Two carriages run on one upright rail. The lower is driven; the upper carries a tool, stands on the lower one's carrier and may lift off it. Your piece lies between the upper carriage and its front plate. Measure x from the rail's centre line and z from the carrier's seat.

- Upper carriage: M3 holes at x ±12.5, z 23.1 and 48.1. The front plate is screwed through your piece into them.
- Carrier: 3 thick, on the same mounting plane, with screw heads 2.2 high on it. These must pass behind the front plate. Its seat runs from x −18 to 19; right of that it rises to z 24.
- A spring pulls the carriages together. Its upper post, with an M4 stud, belongs at x −41, z 93. The pull is 8 to 26 N.
- A moving pin occupies x −27 to −23, up to z 6.

The drive lifts with 150 N at most. 120 a year, outdoors.

Thickness comes first: the carrier takes 3 mm and its screw heads 2.2, so 6 mm keeps the front plate 0.8 clear of them.

The body is 36 wide. Its straight lower edge stands on the carrier's seat, 1 mm short of the rising part. At 150 N, about 30 × 3 mm of contact sees 1.7 MPa. The left edge at x −18 leaves 5 mm to the moving pin.

The spring's post lies well outside the body, so an arm about 17 wide slants up to it, with at least 5 mm of metal round the M4 thread. A spring pull of 26 N bends it by only a few MPa. Making arm and spacer one piece saves a bracket and its screws.

A flat outline in 6061-T6 needs only laser cutting. The four 3.4 mm clearance holes and the thread are then made in a jig, and the piece is anodised against the weather.

The part in OpenSCAD (millimetres):

```openscad
// Carriage spacer. Lies between the carriage plate and its block; its arm takes the upper end of the overtravel spring.
//
// The rail's centre line is at x = 105 and the carrier's seat at y = 291, with y upward; z runs from the upper carriage to the front plate.

$fn = 96;
eps = 0.01;

CLEAR_3 = 3.4;  // clearance hole, medium series
PROFILE = 20;
BLOCK_ACROSS = 25;
LONG_BLOCK = [58.8, 43.4, 25];
CARRIAGE_T = 6;
CARRIAGE_Z = [234, 356];
LIFT_RAIL_A = 105;
GUN_BLOCK_Z = CARRIAGE_Z[1] - LONG_BLOCK[0] / 2;
SPACER_W = 36;
SPACER_FOOT = 291;
SPRING_POST_A = 64;
SPRING_POST_Z = [260, 384];
SPRING_POST_EDGE = 7;
SIGNS = [1, -1];

function unit(v) = v / norm(v);
function xy(c) = [c[0], c[1]];

// The arc of radius r that rounds corner p between its neighbours a and b.
function arc(a, p, b, r) =
    let (
        u = unit(a - p),
        v = unit(b - p),
        half = acos(u * v) / 2,
        centre = p + unit(u + v) * r / sin(half),
        first = p + u * r / tan(half) - centre,
        start = atan2(first[1], first[0]),
        sweep = (180 - 2 * half) * sign(cross(p - a, b - p)),
        steps = ceil($fn * abs(sweep) / 360)
    )
    [for (i = [0:steps]) let (t = start + sweep * i / steps) centre + r * [cos(t), sin(t)]];

// A polygon from corners [x, y, radius].
module outline(corners) {
    n = len(corners);
    polygon([
        for (i = [0:n - 1])
            each arc(xy(corners[(i + n - 1) % n]), xy(corners[i]), xy(corners[(i + 1) % n]), corners[i][2])
    ]);
}

// A hole through the plate at each place.
module holes(d, depth, places) {
    for (place = places)
        translate([place[0], place[1], -eps])
            cylinder(d = d, h = depth + 2 * eps);
}

GUN_BLOCK_HOLES = [
    for (s = SIGNS, k = SIGNS)
        [LIFT_RAIL_A + s * BLOCK_ACROSS / 2, GUN_BLOCK_Z + k * LONG_BLOCK[2] / 2]
];
SPACER_A = [LIFT_RAIL_A - SPACER_W / 2, LIFT_RAIL_A + SPACER_W / 2];

module spacer() {
    left = SPACER_A[0];
    right = SPACER_A[1];
    high = CARRIAGE_Z[1];
    z = SPRING_POST_Z[1];
    edge = SPRING_POST_EDGE;

    difference() {
        linear_extrude(CARRIAGE_T)
            outline([
                [left, SPACER_FOOT, 3],
                [right, SPACER_FOOT, 3],
                [right, high, 3],
                [left + edge, high, 6],
                [SPRING_POST_A + edge, z + edge, 6],
                [SPRING_POST_A - edge, z + edge, 6],
                [SPRING_POST_A - edge, z - edge, 6],
                [left, high - PROFILE, 6]
            ]);
        holes(CLEAR_3, CARRIAGE_T, GUN_BLOCK_HOLES);
        holes(4, CARRIAGE_T, [[SPRING_POST_A, z]]);
    }
}

spacer();
```
